We need the U-shaped water tube for a finned cooling coil. It is pushed into the coil block from one side, and both legs must end up in tight thermal contact with the block.

The block is 514.7 mm long. Its two bores are 12.0 in diameter and 40 apart, centre to centre. A 2 mm end plate covers each end, cut away round the tubes. On the entry side there is 50 of free room beyond the block. On the far side, bought copper return bends slip over the legs with sockets 12.1 in bore and 7 deep; the legs end 19 beyond the block.

Each tube carries 7.8 l/min of chilled water at 16 bar, and must hold 48 bar. The loop is copper and stainless steel, and the joints to the return bends are brazed. There are 27 in a coil, so 16,200 a year.

Copper suits the loop, brazes to the return bends and is soft enough to expand, so the hairpin is copper tube bent over a mandrel from coil, bought at 11.7 × 0.62 and 12 × 0.6 once expanded. At 48 bar the wall sees 4.8 × 5.7 / 0.6 = 46 MPa, to be proved by test. The bore of 10.8 keeps the water at 1.4 m/s.

The 40 between bores fixes a bend radius of 20 on the centre line. The bend starts 6 beyond the block, so the curve stays clear of the 2 mm end plate, and its crown reaches 32, inside the free room. Both legs are 539.7 long: 6, the block, and 19 on the far side. That leaves 17 outside the end plate, enough for the 7 socket and for a torch.

The tube is laced in 0.3 undersize, then a bullet, pushed up each leg on a rod from the open end and pulled back out, expands it to 12.0 against the bore. No solder or paste is needed for the heat to pass.

The model, in OpenSCAD:

```openscad
/* Hairpin. It is laced in 0.3 undersize and expanded with a bullet; it is drawn as expanded.
The bend starts at z = 0, 6 beyond the block, and the legs run down from there */

$fn = 96;

COIL_X = 15;
FIN_T = 0.2;
FIN_PITCH = 1.5;
FIN_WALLS = 344;
FIN_SPAN = (FIN_WALLS - 1) * FIN_PITCH + FIN_T;
TUBE_D = 12;
TUBE_WALL = 0.6;
ROW = 20;
TUBE_BORE = TUBE_D - 2 * TUBE_WALL;
HAIRPIN_X = COIL_X + FIN_SPAN / 2 + 6;
LEG_X = COIL_X - FIN_SPAN / 2 - 19;
run = HAIRPIN_X - LEG_X;
radius = ROW;

module tube_section() {
    translate([radius, 0])
        difference() {
            circle(d = TUBE_D);
            circle(d = TUBE_BORE);
        }
}

module leg() {
    translate([0, 0, -run])
        linear_extrude(height = run)
            tube_section();
}

module bend() {
    rotate([90, 0, 0])
        rotate_extrude(angle = 180)
            tube_section();
}

translate([radius, 0, 0])
    union() {
        bend();
        leg();
        mirror([1, 0, 0]) leg();
    }
```
